This removable pin does two jobs on a small articulated tractor: two lock the loader's tool on, and one locks the steering joint for service. One design should serve both.

- Tool: two 10 mm plates with 62 mm between them, the tool's lug inside.
- Steering: a 20 mm plate, a 4 mm gap, then a 15 mm plate, all 130 mm from the steering axis.
- All holes are 25.5 mm.
- If someone steers with the lock in, the rams turn the joint with up to 6 kN·m.
- Fitted and drawn by hand, with gloves and without tools. It must stay in when the machine shakes, and hang in a hole when parked.
- Mud and rain.
- 75 a year.

The steering lock is the hard case: 6 kN·m / 0.130 m = 46 kN across one gap. On a 24.85 mm pin that is 95 MPa of shear. Bending over the 21.5 mm between plate centres adds about 46 kN × 10.75 mm / 1,507 mm³ = 330 MPa. Mild steel would bend, so I turn the pin from 42CrMo4 bar and zinc plate it against rust.

The tool joint sets the length. Its plates take up 82 mm, so the cross hole for a linchpin sits 87 mm below the head, and its edge just clears the last plate. The hole is 8.2 mm for a standard 8 mm linchpin, which snaps on without tools.

The head is 32 mm across and 12 mm high. It can be gripped in a glove and can't fall through the hole when the pin is parked. A chamfered tip finds the holes.

The part in OpenSCAD (millimetres):

```openscad
// Lock pin.
// Put in and drawn by hand

$fn = 96;

LOCK_PIN_D = 25;
LOCK_PIN_CROSS = 87;
LOCK_PIN_HEAD = [32, 12];  // diameter, length
FIT_PLAY = 0.15;
LINCH_D = 8;

// The head stands on z = 0, the shank points to -z, the cross hole lies along x.
module headed_pin(d, cross_at, head_l, head_d) {
    r = (d - FIT_PLAY) / 2;
    head = head_d / 2;
    end = -cross_at - 14;

    difference() {
        rotate_extrude()
            polygon([
                [0, end], [r - 1.5, end], [r, end + 3], [r, 0],
                [head, 0], [head, head_l - 1], [head - 1, head_l], [0, head_l]
            ]);
        translate([0, 0, -cross_at])
            rotate([0, 90, 0])
                cylinder(d = LINCH_D + 0.2, h = 2 * d, center = true);
    }
}

headed_pin(LOCK_PIN_D, LOCK_PIN_CROSS, LOCK_PIN_HEAD[1], LOCK_PIN_HEAD[0]);
```
